Block for a one-way throttle, screwed to the front of an indexing table's housing. Air leaving the drive cylinder must pass an adjustable needle; air going back must flow freely past a ball.

Datum: midway between the two M3 fixing screws on the mounting face, x right seen from the front, z up; mm.
- Screws: x ±12, z 0.
- Valve-side way in the housing: 3 across, at x 6, z −9.5.
- Cylinder-side way: 3 across, at x −5.5, z −4.
- Each way is sealed by an O-ring 5 x 1.5.
- Needle: tapers through 2.5 across; it comes from above in a gland that reaches 6 deep: its own O-ring 8.5 x 1.5 in the first 2, then 4 of M10x1 thread.
- Check ball: 4 across, with spring and a G1/8 plug, from the left.
- Machine bed: z −22.5.
- 8 bar. 300 a year.

Two valves and two ports have to meet in one small block, so I arrange the drillings until they join without cross plugs. It is milled from 7075 bar, 32 x 16 x 22 mm, and anodised.

The needle's hole comes from the top: M10x1, a 9 mm chamber, then a 2.5 mm seat. The check valve's hole comes from the left: G1/8, a 5 mm bore, then a 3 mm way whose mouth is the ball's seat. This way runs on under the needle's seat to the valve-side port.

The cylinder-side port is drilled 5 mm across, wide enough to cut into both the needle's chamber and the wider bore behind the ball. One hole thus feeds both paths.

Round the G1/8 thread 3.1 mm of wall remain in the 16 mm thickness. Counterbores in the back, 8 mm across and 1.15 deep, squeeze the port O-rings by 23%. The two fixing holes run right through at 3.4 mm.

The model, in OpenSCAD:

```openscad
// Throttle body, from the middle of its top face: x right, y towards the housing, z up.
// The brief's datum lies at [0, 8, -4.5].

$fn = 96;
eps = 0.01;

G18 = 9.73;
G18_CORE = 8.8;
POINT = tan(31);  // slope of a drill's point
SEAL_W = 2;
SEAL_LEAD = 0.3;

// Rotations that turn a hole's depth from +z to its way
DOWN = [180, 0, 0];
RIGHT = [0, 90, 0];
FRONT = [90, 0, 0];

FACE_SEAL = 1.15;
THROTTLE = [32, 16, 22];
THROTTLE_SCREWS = [[-12, -4.5], [12, -4.5]];
SCREW_D = 3.4;
INLET = [6, -14];
OUTLET = [-5.5, -8.5];
PORT_SEAL = [8, FACE_SEAL];
OUTLET_D = 5;
CHECK_BORE = 5;
CHECK_CORE = 10;
CHECK_DEEP = 12.5;
SEAT_D = 2.5;
VALVE_DEEP = 9;
GLAND_THREAD = 10;
GLAND_L = 6;
GLAND_TAPPED = GLAND_L + 1.5;
CHECK_TAPPED = CHECK_CORE - 1.5;
CHECK_WAY = THROTTLE[0] / 2 + INLET[0] + 2;
WAY_D = 3;

x = THROTTLE[0] / 2;
y = THROTTLE[1] / 2;
z = THROTTLE[2];

// A drilled hole with its point; depth is that of the full diameter.
module drilled(d, depth)
    rotate_extrude()
        polygon([[0, -eps], [d / 2, -eps], [d / 2, depth], [0, depth + d / 2 * POINT]]);

// A flat counterbore or thread at a hole's mouth.
module widened(d, depth)
    translate([0, 0, -eps]) cylinder(d = d, h = depth + eps);

// A seal's bore with a lead-in chamfer.
module seal_bore(d) {
    widened(d, SEAL_W);
    translate([0, 0, -eps])
        cylinder(d1 = d + 2 * (SEAL_LEAD + eps), d2 = d, h = SEAL_LEAD + eps);
}

module hole(mouth, way)
    translate(mouth) rotate(way) children();

difference() {
    translate([-x, -y, -z]) cube(THROTTLE);

    // valve and its gland
    hole([0, 0, 0], DOWN) {
        widened(GLAND_THREAD, GLAND_TAPPED);
        drilled(GLAND_THREAD - 1, VALVE_DEEP);
        drilled(SEAT_D, -INLET[1]);
        seal_bore(GLAND_THREAD + 1);
    }

    // check valve
    hole([-x, 0, INLET[1]], RIGHT) {
        widened(G18, CHECK_TAPPED);
        drilled(G18_CORE, CHECK_CORE);
        drilled(CHECK_BORE, CHECK_DEEP);
        drilled(WAY_D, CHECK_WAY);
    }

    // inlet
    hole([INLET[0], y, INLET[1]], FRONT) {
        widened(PORT_SEAL[0], PORT_SEAL[1]);
        drilled(WAY_D, y + 2);
    }

    // outlet
    hole([OUTLET[0], y, OUTLET[1]], FRONT) {
        widened(PORT_SEAL[0], PORT_SEAL[1]);
        drilled(OUTLET_D, y + 2);
    }

    // screws
    for (p = THROTTLE_SCREWS)
        hole([p[0], y, p[1]], FRONT)
            widened(SCREW_D, 2 * y + eps);
}
```
